- An upright web inside the wing, ahead of the aileron. It ties upper and lower skin together, closes off the foam that is poured in front of it, and carries the aileron's middle hinge lug.
- Datum: the web's inboard end, in mm along the web.
- Height between the skins, less glue: 16.9 at 0, 15.5 at 336, 14.3 at 653. The skins come closer together towards the rear.
- A rib is glued to the rear face from 3 to 10. The tip rib, which ends the foam outboard, is glued to the front face from 651 to 654. The wing tip's spigot begins at 654.
- The hinge lug's foot, 20 × 13, is glued to the rear face near 333.
- The aileron's round nose, radius up to 7.8, turns about an axis 12 behind the web's middle.
- Load: about 11 N up or down at the lug, and the pressure of rising foam.
- Foam covers the front face. The rear face looks into the aileron's bay, which rain and damp air enter through the slots above and below the aileron's nose. Up to 60 °C.
- Two per aircraft, 80 a year.

The web is long, thin and flat, and both skins hold it along its whole length. Laser-cut plywood suits that: it is light, stiff on edge, and takes glue on its faces and cut edges. Bare, though, it would soak up the rain that reaches its rear face, and the hinge lug could come loose. Once the rib and the lug are glued on, that face and the outboard end must get two coats of epoxy varnish before the skins go on; the long edges stay bare for the glue.

It is 3 mm thick. The rear face then lies 10.5 mm ahead of the hinge axis and clears the aileron's nose by 2.7 mm. The length is 653.5 mm, which reaches past the inboard rib and stops just short of the tip's spigot.

The laser cuts square edges, but the skins slope together towards the rear. I therefore take the height at the rear face, where the room is lowest, and the glue fills the slight wedge in front. The height tapers from about 17 to 14 mm.

There are no lightening holes, because foam would run through them into the aileron's bay. One flat shape serves both wings, turned over.

CAD program (build123d, mm):

```python
"""Rear spar. x points forward, y outboard along the web and z up; the web's inboard end is at y = 819."""

import math
from build123d import *

BOND = 0.1  # glue line, of a toughened methacrylate that stays elastic
WING = [(0, 0, 268, 36, 8), (1500, 0, 184, 25, 5.5)]
WING_Y, WING_Z, DIHEDRAL, INCIDENCE = -8, 350, 3.4, 1
SKIN_END = 1480
TIP_X = WING[-1][0]
SKIN = 0.55
RIB_T = 3
HINGE_SHARE, WEB_AHEAD = 0.75, 12  # hinge line as a share of the chord; the rear spar's middle ahead of it
AILERON_X = (830, SKIN_END)
AILERON_JOINT = 1155


def outline(corners, radius=0):
    """A flat face through corners (u, v) or (u, v, radius)."""
    points, bends = [Vector(c[0], c[1]) for c in corners], []
    for k, (corner, p) in enumerate(zip(corners, points)):
        r = corner[2] if len(corner) > 2 else radius
        back, on = (points[k - 1] - p).normalized(), (points[(k + 1) % len(points)] - p).normalized()
        half = math.radians(back.get_angle(on)) / 2
        reach = r / math.tan(half)
        bends.append((p + back * reach, p + (back + on).normalized() * (r / math.sin(half) - r), p + on * reach) if r else (p,))
    edges = []
    for bend, following in zip(bends, bends[1:] + bends[:1]):
        if len(bend) == 3:
            edges.append(Edge.make_three_point_arc(*bend))
        if (following[0] - bend[-1]).length > 1e-6:
            edges.append(Edge.make_line(bend[-1], following[0]))
    face = Face(Wire(edges))
    return face if face.normal_at().Z > 0 else -face


def across(corners, x0=-200, x1=200, radius=0):
    """A side view (y, z) drawn across from x0 to x1."""
    return Solid.extrude(Plane.YZ.offset(x0) * outline(corners, radius), (x1 - x0, 0, 0))


def seek(value, target, a, b):
    """Where a rising function reaches the target, between a and b."""
    for _ in range(24):
        a, b = ((a + b) / 2, b) if value((a + b) / 2) < target else (a, (a + b) / 2)
    return (a + b) / 2


def station(rows, x):
    """Leading edge, chord, thickness and camber of a straight-tapered panel at x."""
    a, b = rows
    return [u + (v - u) * (x - a[0]) / (b[0] - a[0]) for u, v in zip(a[1:], b[1:])]


def foil_point(row, turn, inset=0):
    """A point of a NACA four-digit section; turn runs from -1 at the lower trailing edge round the nose to 1."""
    lead, chord, thick, camber = row

    def at(t):
        u = 1 - math.cos(t * math.pi / 2)
        half = 5 * thick * (0.2969 * math.sqrt(u) - 0.126 * u - 0.3516 * u ** 2 + 0.2843 * u ** 3 - 0.1015 * u ** 4)
        return Vector(0, lead + chord * u, 5.35 * camber * u * (1 - u) * (1 - 0.55 * u) + math.copysign(half, t))

    way = (at(turn + 0.001) - at(turn - 0.001)).normalized()
    return at(turn) + Vector(0, way.Z, -way.Y) * inset


def foil_turn(row, y, side, inset=0):
    return side * seek(lambda t: foil_point(row, side * t, inset).Y, y, 0, 1)


def foil_height(row, y, side, inset=0):
    return foil_point(row, foil_turn(row, y, side, inset), inset).Z


def other(place):
    """The matching place on the right side."""
    p = Plane(place)
    return Plane((-p.origin.X, p.origin.Y, p.origin.Z), x_dir=(p.x_dir.X, -p.x_dir.Y, -p.x_dir.Z), z_dir=(-p.z_dir.X, p.z_dir.Y, p.z_dir.Z)).location


def both(*places):
    return [*places, *map(other, places)]


def spot(place, x=0, y=0, z=0):
    return (place * Pos(x, y, z)).position


def hinge_point(x):
    row = station(WING, x)
    y = HINGE_SHARE * row[1]
    return Vector(x, y, (foil_height(row, y, 1) + foil_height(row, y, -1)) / 2)


WING_AT = Pos(0, WING_Y, WING_Z) * Rot(0, -DIHEDRAL, 0) * Rot(-INCIDENCE, 0, 0)
SWEEP = math.degrees(math.atan2(HINGE_SHARE * (WING[0][2] - WING[1][2]), TIP_X))
WEB_IN_WING = Pos(0, hinge_point(0).Y - WEB_AHEAD, 0) * Rot(0, 0, -SWEEP - 90)
WING_LAP = SKIN + BOND
WEB_START = AILERON_X[0] - 11


def make_rear_spar():
    edges = {1: [], -1: []}
    for along in (WEB_START, AILERON_JOINT, SKIN_END - 7.5):
        aft = spot(WEB_IN_WING, -RIB_T / 2, along)
        for face in edges:
            edges[face].append((along, foil_height(station(WING, aft.X), aft.Y, face, WING_LAP)))
    with BuildPart() as web:
        add(across(edges[-1] + edges[1][::-1], -RIB_T / 2, RIB_T / 2))
    return web.part


def copies(places, piece):
    return [(place, piece) for place in places]


result = [piece for place, piece in copies(both(WING_AT * WEB_IN_WING), make_rear_spar())][0]
```
